Join a driven wheel to its gearmotor shaft; a robot has two such wheels, so 120 joints are needed a year. Distances run outward from the shaft's shoulder. The 17 mm seat is 40 mm long and has a 5 × 5 × 28 key at its middle, 2 mm proud. An M12 thread follows, with a 24 mm washer and a nut 18 mm across flats.

The wheel's two rim halves have a 36.2 mm centre hole, seat at 57 mm and are 13 mm thick together. Four M6 screws at 27 mm radius hold them. A push-in cap for a 28 mm bore closes the end at 70 mm. The tyre's middle is at 43 mm; it brings up to 750 N and 31 N m. The wheel must come off with hand tools.

The key decides the material. At 8.5 mm radius, 31 N m is 3.6 kN. On the key's straight 23 mm and 2 mm of height that is 79 MPa, which suits steel C45. The hub is turned in two chuckings, tapped, broached and zinc plated.

The 17 mm bore is 41 mm long, 1 mm more than the seat, so the nut clamps the hub and not the shaft's step. The keyway runs right through, as a broach needs, with 9.2 mm of wall outside it in the 40 mm body.

A flange of 72 × 10 mm gives the M6 threads their depth and puts its face at 57 mm. Beyond it a 36 mm pilot centres both rim halves over their full 13 mm. The pilot is bored to 28 mm, which makes room for the washer and nut and also seats the cap, and leaves a 4 mm wall.

CAD program (build123d, mm):

```python
"""Hub; z runs outward from the tyre's middle, so the shaft's shoulder is at z = -43."""

import math
from build123d import *

LEAD_IN = 0.5
CHASSIS_HALF = 160
SHAFT_D = 17
SHAFT_SHOULDER = 44
KEY_W = 5
KEYWAY_TO = 10.8
WHEEL_Y = 247
RIM_FACE_Z = 27
RIM_SPLIT_Z = 17
RIM_SHEET = 3
SPOKES = 4
RIM_SCREW_R = 27
RIM_SCREW_ANGLE = 20
HUB_D, HUB_FLANGE_D, HUB_FLANGE_T, HUB_PILOT_D, HUB_BORE_L = 40, 72, 10, 36, 41
CAP_SEAT_D = 28


def polar(radius, angle):
    return radius * math.cos(math.radians(angle)), radius * math.sin(math.radians(angle))


def turned(*corners):
    """A solid of revolution about z from (diameter, z) corners."""
    with BuildPart() as part:
        with BuildSketch(Plane.XZ):
            Polygon(*[(d / 2, z) for d, z in corners], align=None)
        revolve(axis=Axis.Z)
    return part.part


HUB_BACK_Z = CHASSIS_HALF + SHAFT_SHOULDER - WHEEL_Y
HUB_FACE_Z, HUB_NUT_Z = RIM_SPLIT_Z - RIM_SHEET, HUB_BACK_Z + HUB_BORE_L
RIM_SCREWS = [polar(RIM_SCREW_R, RIM_SCREW_ANGLE + 90 * k) for k in range(SPOKES)]

c, flange_z = LEAD_IN, HUB_FACE_Z - HUB_FLANGE_T
blank = turned((SHAFT_D + 2 * c, HUB_BACK_Z), (HUB_D - 2 * c, HUB_BACK_Z), (HUB_D, HUB_BACK_Z + c), (HUB_D, flange_z),
               (HUB_FLANGE_D - 2 * c, flange_z), (HUB_FLANGE_D, flange_z + c), (HUB_FLANGE_D, HUB_FACE_Z - c), (HUB_FLANGE_D - 2 * c, HUB_FACE_Z),
               (HUB_PILOT_D, HUB_FACE_Z), (HUB_PILOT_D, RIM_FACE_Z - c), (HUB_PILOT_D - 2 * c, RIM_FACE_Z), (CAP_SEAT_D + 2 * c, RIM_FACE_Z),
               (CAP_SEAT_D, RIM_FACE_Z - c), (CAP_SEAT_D, HUB_NUT_Z), (SHAFT_D, HUB_NUT_Z), (SHAFT_D, HUB_BACK_Z + c))
with BuildPart() as hub:
    add(blank)
    with Locations((0, 0, HUB_BACK_Z)):
        Box(KEYWAY_TO, KEY_W, HUB_BORE_L, align=(Align.MIN, Align.CENTER, Align.MIN), mode=Mode.SUBTRACT)
    with Locations(*[(x, y, HUB_FACE_Z) for x, y in RIM_SCREWS]):
        Hole(6 / 2, HUB_FLANGE_T)

result = hub.part
```
